The cuff round a child's thigh in a walking exoskeleton is open at the front and closed by a buckled strap; this is the short half that carries the buckle. It is held inside the cuff's side wall, whose inner face lies 42.5 mm from the leg's middle, by two 4 mm rivets, one 13 mm above the other. The prong buckle is made for a 30 mm strap and sits at the leg's middle, 27 mm ahead of the rivets. When the hip drive pushes the thigh back, up to 170 N pulls on this side; a forward push comes from the cuff's closed back. Comfort against clothing matters, and we need 60 a year.

Leather bends round the thigh, holds a rivet and gives a little, so the tab is a 30 mm strip, 2.5 mm thick, cut flat and about 80 mm long. Set over a form, it runs forward from the rivets, turns the corner at 21 mm radius and crosses the front.

It continues 12 mm behind the rivets and 9 mm past the buckle's prong, so that neither hole tears out at an edge. The prong gets a 3 mm hole.

A 10 mm wide slot lies in the curve. That is the narrowest place: 20 × 2.5 = 50 mm², which 170 N loads with 3.4 MPa. At the rivets 22 mm of width is left, slightly more. Both are modest for strap leather.

The part in FreeCAD (millimetres):

```python
"""Thigh tab."""

import math
import FreeCAD as App
import Part
from FreeCAD import Vector

THIGH_CUFF_W = 93
BAND_T = 4
RIVET_D = 4
RIVET_PITCH = 13
STRAP_END = 12
PUNCH_D = 3
LEATHER_W = 30
LEATHER_T = 2.5


def polar(radius, angle, centre=Vector(0, 0, 0)):
    return centre + Vector(radius * math.cos(math.radians(angle)), radius * math.sin(math.radians(angle)), 0)


def ribbon(path, thickness):
    """The section of a bent sheet or strap about its middle line of corners (x, y, radius)."""
    (x, top), (_, crown, radius), (tail, _) = path
    centre = Vector(x + radius, crown + radius, 0)
    half = thickness / 2
    outer = [polar(radius + half, angle, centre) for angle in (180, 225, 270)]
    inner = [polar(radius - half, angle, centre) for angle in (270, 225, 180)]
    top_out, top_in = Vector(x - half, top, 0), Vector(x + half, top, 0)
    tail_out, tail_in = Vector(tail, crown - half, 0), Vector(tail, crown + half, 0)
    return Part.Face(Part.Wire([
        Part.LineSegment(top_out, outer[0]).toShape(),
        Part.Arc(*outer).toShape(),
        Part.LineSegment(outer[2], tail_out).toShape(),
        Part.LineSegment(tail_out, tail_in).toShape(),
        Part.LineSegment(tail_in, inner[0]).toShape(),
        Part.Arc(*inner).toShape(),
        Part.LineSegment(inner[2], top_in).toShape(),
        Part.LineSegment(top_in, top_out).toShape(),
    ]))


THIGH_HALF, THIGH_CROWN, THIGH_R = THIGH_CUFF_W / 2 - BAND_T - LEATHER_T / 2, -27, 21
THIGH_TAB_PATH = [(-THIGH_HALF, STRAP_END), (-THIGH_HALF, THIGH_CROWN, THIGH_R), (9, THIGH_CROWN)]


def punched(shape, centre, radius, angles, size):
    """Holes in a strap's curve. They are punched flat, so each opens toward the outside."""
    for angle in angles:
        radial = polar(1, -angle - 90)
        along = radial.cross(Vector(0, 0, 1))
        sections = []
        for reach in (radius - 4, radius + 4):
            middle = centre + radial * reach
            ellipse = Part.Ellipse(middle + along * (size / 2 * 1.4 * reach / radius),
                                   middle - Vector(0, 0, size / 2), middle)
            sections.append(Part.Wire([ellipse.toShape()]))
        shape = shape.cut(Part.makeLoft(sections, True, False))
    return shape


def slotted_tab(path):
    half, ends = LEATHER_W / 2, (24, 50)
    tab = ribbon(path, LEATHER_T).extrude(Vector(0, 0, LEATHER_W))
    tab.translate(Vector(0, 0, -half))

    x, crown, radius = path[1]
    centre = Vector(x + radius, crown + radius, 0)
    tab = punched(tab, centre, radius, ends, 10)

    corners = [centre] + [polar(2 * radius, -angle - 90, centre) for angle in ends]
    slot = Part.Face(Part.makePolygon(corners + [centre])).extrude(Vector(0, 0, 10))
    slot.translate(Vector(0, 0, -5))
    return tab.cut(slot)


part = slotted_tab(THIGH_TAB_PATH)
for z in (RIVET_PITCH / 2, -RIVET_PITCH / 2):
    part = part.cut(Part.makeCylinder(RIVET_D / 2, THIGH_CUFF_W, Vector(-THIGH_CUFF_W, 0, z), Vector(1, 0, 0)))
# the buckle's prong
part = part.cut(Part.makeCylinder(PUNCH_D / 2, THIGH_CUFF_W, Vector(0, 0, 0), Vector(0, -1, 0)))

result = part
Part.show(result)
```
